- Mounting board for a customer's laser beam optics, on the front of a fixed granite bridge. One board goes on each side of the middle.
- The optics bolt on with M6 screws on a 25 mm grid. Not every place needs a thread: an adapter may serve the odd mount. The optics stand still, and their mass is not settled.
- Datum: the middle of the bridge's front face, which is 2,600 mm wide and 450 mm high.
- M8 threaded bushes in the granite lie 249, 731 and 1,273 mm to each side, at 190 mm above and below mid-height. One more lies at 731 mm on mid-height.
- A focus slide fills the face to 220 mm on each side of the middle.
- The board's front must stay clear of screw heads.
- Clean room, 20 ± 0.5 °C.
- Quantity: 24 a year.

What the optics need is a flat face with M6 threads at multiples of 25 mm. I mill the board from 6061-T6 plate and anodise it.

It measures 1,078 x 426 mm. That fills the face from 2 mm beside the focus slide to the bridge's end.

Tapping every place of the grid would take 43 x 16 = 688 holes. I tap every third one each way, 15 x 6 = 90 holes at 75 mm, and leave the rest to adapters.

The plate is 15 mm thick. An M6 screw finds up to 15 mm of thread, and the M8 heads sink 8 mm to lie flush, with 7 mm of metal left under them. Seven screws hold the board, one at each bush.

The holes are symmetrical about mid-height, so the same board, turned by half a turn, fits the other side. Three plain 14 mm holes stand near its middle.

CAD program (CadQuery, mm):

```python
"""Breadboard, as it stands to the right of the bridge's middle, seen from the front.

The origin is the middle of the board's back, 761 mm to the right of the middle of the bridge's front face.
x points out of that face, y to the bridge's right end and z up."""

import cadquery as cq

CLEARANCE = {3: 3.4, 4: 4.5, 5: 5.5, 6: 6.6, 8: 9, 10: 11, 12: 13.5, 16: 17.5}
COUNTERBORE = {3: 6.5, 4: 8, 5: 10, 6: 11, 8: 15, 12: 20, 16: 26}
BOARD_L, BOARD_H, BOARD_T, BOARD_PITCH = 1078, 426, 15, 75
BOARD_SCREWS = [(y, z) for y in (-30, -512, 512) for z in (-190, 190)] + [(-30, 0)]
BOARD_EYES = [(24, z) for z in (-190, 0, 190)]

result = (
    cq.Workplane("YZ")
    .box(BOARD_L, BOARD_H, BOARD_T, centered=(True, True, False))
    .faces(">X")
    .workplane(origin=(0, 0, 0))
    .rarray(BOARD_PITCH, BOARD_PITCH, 15, 6)  # every third hole of the M6 table grid
    .hole(6)
    .pushPoints(BOARD_EYES)
    .hole(14)
    .pushPoints(BOARD_SCREWS)
    .cboreHole(CLEARANCE[8], COUNTERBORE[8], 8)
)
```
